This is the upper half of a flat bath trap, with inlet and outlet necks 112.5 mm apart. Heights are from the underside of the inlet collar.

- Collar: it must turn freely and never pull out. Its spigot has a 42 mm seat for a 42 x 2 O-ring below a step at -3, a 40.4 mm stem from -5.6, and a 41.9 mm barb, square on top, at -7.9.
- Elbow: it turns, and levers off for cleaning. Its mouth is at +3. Above that come a 50.6 mm lip up to +4.1, a 52 mm groove up to +6.6, and a 49.2 mm bore from +8 to +10.6 for a 46 x 2 O-ring.
- Lower half: polypropylene, with a 1.6 mm melt rib. The seam is at -38.8 in the middle and climbs at 28° to both ends; the floor is at -43.5.
- Water seal at least 30 mm, passage 700 mm².
- 95 °C, 0.1 bar; 50,000 a year.

One polypropylene moulding carries the roof and both necks, so the weld never crosses an O-ring seat. The roof dips to -26.5 mm inside, and the outlet neck spills at +11.6 mm, which gives 38 mm of seal. Under the dip the roof is flat and wide, so the passage keeps its area.

The inlet neck has a 45.2 mm bore, which squeezes the O-ring to 1.6 mm, or 20%. A 19° lead-in closes it gently. Below lies a ledge 2 mm thick with a 40.8 mm hole, and the barb catches 0.55 mm behind it.

The outlet neck carries its O-ring on a 46 mm tip. Below is a 51.6 mm bead, ramped on both faces, so the elbow snaps on and can be levered off. Two mould slides form the bead and stop short of the O-ring's seat, which has no split line.

Walls are 2.5 mm in the roof and thicker toward the necks. The rim's lip locates the lower half and covers the weld.

The part in CadQuery (millimetres):

```python
"""Upper shell. The origin is on the inlet's axis, 47 mm below the underside of the inlet collar."""

from math import cos, pi, radians, sin, sqrt, tan
import cadquery as cq

WALL, DRAFT, PLAY = 2.5, 1, 0.2  # of the mouldings
SPAN = 112.5  # inlet to swivel
COLLAR_Z, ELBOW_Z = 47, 50  # mouths of the two sockets
RIM_INLET_R, RIM_OUTLET_R, RIM_SIDE_R = 28, 29.5, 320
RIM_LIP, RIM_DROP, RIM_ROUND = 1.6, 3, 2.3  # the lip locates the lower half and covers the weld
WELD_OUT, WELD_IN, MELT = 2.7, 4.3, 0.5  # the sides of each shell's weld rib, in from the rim, and what the hot plate melts off it
SEAM_Z, SEAM_FLAT, SEAM_RISE, SEAM_BEND = 8.2, 64, 28, 40  # level in the middle, climbing toward both necks
GLAND = 1.6
GLAND_W = 2.8
INLET_R, INLET_GLAND_Z = 22.6, -3  # the collar's spigot goes down into the trap, so the waste has the collar's whole depth
LEDGE_R = 20.4
LEDGE_T = 2
LEDGE_Z = INLET_GLAND_Z - GLAND_W - LEDGE_T
OUTLET_R, OUTLET_GLAND_Z, NECK_H, NECK_WALL = 24.6, 5, 8.6, 2  # the elbow stands over a neck with the O-ring on its tip
CATCH_R = 25.3
CATCH_H = 1.1
SNAP_R = 26
BEAD = [(CATCH_R, CATCH_H), (SNAP_R, 1.9), (SNAP_R, 2.5), (OUTLET_R, OUTLET_GLAND_Z)]  # less the play; its back is ramped, so the elbow levers off for cleaning
INLET_TOP, OUTLET_TOP = 24.8, 26.2
ROOF = [
    (INLET_TOP, COLLAR_Z - PLAY, 0, COLLAR_Z - PLAY, INLET_TOP, INLET_TOP, 2, 3.8),
    (25.2, 39.5, 0, 35.5, 25.2, 25.6, 2, 3.4),
    (27, 32.5, 0, 24, 25.8, 27.4, 2, 3.4),
    (31, 27, 3, 12, 26.6, 32, 2.1, WALL),
    (37.5, 24, 19, 5, 28.2, 32, 2.5, WALL),
    (46, 23, 38, 3.5, 29.7, 30, 3, WALL),
    (55.5, 23, 55.5, 3.5, 30.3, 30, 3.2, WALL),
    (65, 23, 73, 3.5, 30.1, 30, 3, WALL),
    (73, 24, 92, 5, 29, 33, 2.5, WALL),
    (79.5, 27.5, 109, 12, 28, 33.5, 2.1, WALL),
    (83.5, 33.5, SPAN, 24.5, 27.3, 29, 2, 3.4),
    (85.3, 41.5, SPAN, 37, 26.75, 27.2, 2, 3.4),
    (SPAN - OUTLET_TOP, ELBOW_Z - PLAY, SPAN, ELBOW_Z - PLAY, OUTLET_TOP, OUTLET_TOP, 2, 3.8),
]
FAR = 200


def slope(angle):
    return tan(radians(angle))


def turned(profile):
    """Revolves (r, z) corners about z."""
    return cq.Workplane("XZ").polyline(profile).close().revolve(360, (0, 0, 0), (0, 1, 0))


def oval(inlet_r, outlet_r, side_r, inset, draft, height):
    """A drafted prism on two end arcs and two long arcs tangent to them."""
    a, b = side_r - inlet_r, side_r - outlet_r
    x = (a * a - b * b + SPAN * SPAN) / (2 * SPAN)
    centre = cq.Vector(x, -sqrt(a * a - x * x), 0)
    left, right = (centre + (cq.Vector(end, 0, 0) - centre).normalized() * (side_r - inset) for end in (0, SPAN))
    widest = centre.y + side_r - inset
    return (
        cq.Workplane("XY")
        .moveTo(left.x, -left.y)
        .threePointArc((x, -widest), (right.x, -right.y))
        .threePointArc((SPAN + outlet_r - inset, 0), (right.x, right.y))
        .threePointArc((x, widest), (left.x, left.y))
        .threePointArc((inset - inlet_r, 0), (left.x, -left.y))
        .close()
        .extrude(height, taper=draft)
    )


def rim(inset=0):
    return oval(RIM_INLET_R, RIM_OUTLET_R, RIM_SIDE_R, inset, DRAFT, COLLAR_Z)


def under_seam(lift=0):
    """All that lies below the seam of the shells, raised by lift."""
    z, left, right = SEAM_Z + lift, (SPAN - SEAM_FLAT) / 2, (SPAN + SEAM_FLAT) / 2
    high = z + FAR * slope(SEAM_RISE)
    return (
        cq.Workplane("XZ")
        .polyline([(left - FAR, -FAR), (right + FAR, -FAR), (right + FAR, high), (right, z), (left, z), (left - FAR, high)])
        .close()
        .extrude(FAR, both=True)
        .edges("|Y")
        .filter(lambda e: abs(e.Center().z - z) < 0.1)
        .fillet(SEAM_BEND)
    )


def arch(high, half, full):
    """Half an oval; full: 2 is an ellipse, 3 has a flat crown."""
    ways = [(sin(k * pi / 12), -cos(k * pi / 12)) for k in range(13)]
    points = [cq.Vector(high * u, half * v, 0) * (abs(u) ** full + abs(v) ** full) ** (-1 / full) for u, v in ways]
    step = high * pi / 12
    return cq.Edge.makeSpline(
        points, tangents=[cq.Vector(step, 0, 0), cq.Vector(-step, 0, 0)], parameters=list(range(13)), scale=False
    )


def roof(inside):
    """The flattened U that leads from neck to neck; only what lies above the seam is used."""
    between = [[u + (v - u) * t for u, v in zip(a, b)] for a, b in zip(ROOF, ROOF[1:]) for t in (0.25, 0.75)]
    sections = []
    for crown_x, crown_z, x, z, half, back, full, wall in [ROOF[0], *between, ROOF[-1]]:
        way, less = cq.Vector(crown_x - x, 0, crown_z - z), wall * inside
        place = cq.Location(cq.Plane((x, 0, z), way, way.cross(cq.Vector(0, 1, 0))))
        halves = [arch(way.Length - less, half - less, full), arch(less - back, less - half, 2)]
        sections.append(cq.Wire.assembleEdges([edge.moved(place) for edge in halves]))
    return cq.Workplane(obj=cq.Solid.makeLoft(sections))


def seam_band(outer, inner, low, high):
    """A band along the seam, between two distances in from the rim and two heights over the seam."""
    return rim(outer).cut(rim(inner)).intersect(under_seam(high)).cut(under_seam(low))


def upper_outside():
    seat = OUTLET_R - GLAND
    # neck: snap groove, bead, shoulder, seat of the O-ring
    neck = turned([(0, -1), (CATCH_R - PLAY, -1), *((r - PLAY, z) for r, z in BEAD), (seat, OUTLET_GLAND_Z),
                   (seat - 0.03, NECK_H - 0.6), (seat - 0.4, NECK_H), (0, NECK_H)])
    return (
        rim()
        .intersect(under_seam(WALL))
        .edges()
        .filter(lambda e: e.Center().z > SEAM_Z and e.geomType() != "LINE")
        .fillet(RIM_ROUND)
        .union(roof(False))
        .cut(under_seam(-RIM_DROP))
        .union(neck.translate((SPAN, 0, ELBOW_Z)))
    )


def inlet_socket():
    """From the collar's mouth down: lead-in, bore for the O-ring, ledge."""
    floor = LEDGE_Z + LEDGE_T
    return turned([(0, 0), (INLET_R + 0.8, 0), (INLET_R + 0.03, -2.2), (INLET_R - 0.03, floor), (LEDGE_R + 0.3, floor), (LEDGE_R, floor - 0.5),
                   (LEDGE_R, LEDGE_Z), (0, LEDGE_Z)])


def upper_hollow():
    bore, low = OUTLET_R - GLAND - NECK_WALL, OUTLET_TOP - 3.9
    outlet = turned([(0, -1), (low, -1), (low - 0.1, 2), (bore + 0.1, OUTLET_GLAND_Z - 0.5), (bore, NECK_H), (0, NECK_H)])
    return (
        rim(RIM_LIP)
        .intersect(under_seam())
        .cut(seam_band(WELD_OUT, WELD_IN, -MELT, 1))  # weld rib
        .union(roof(True))
        .cut(cq.Workplane("XY", origin=(0, 0, COLLAR_Z + LEDGE_Z)).circle(INLET_TOP).extrude(-LEDGE_Z))
        .union(outlet.translate((SPAN, 0, ELBOW_Z)))
    )


result = (
    upper_outside()
    .cut(upper_hollow())
    .cut(inlet_socket().translate((0, 0, COLLAR_Z)))
)
```
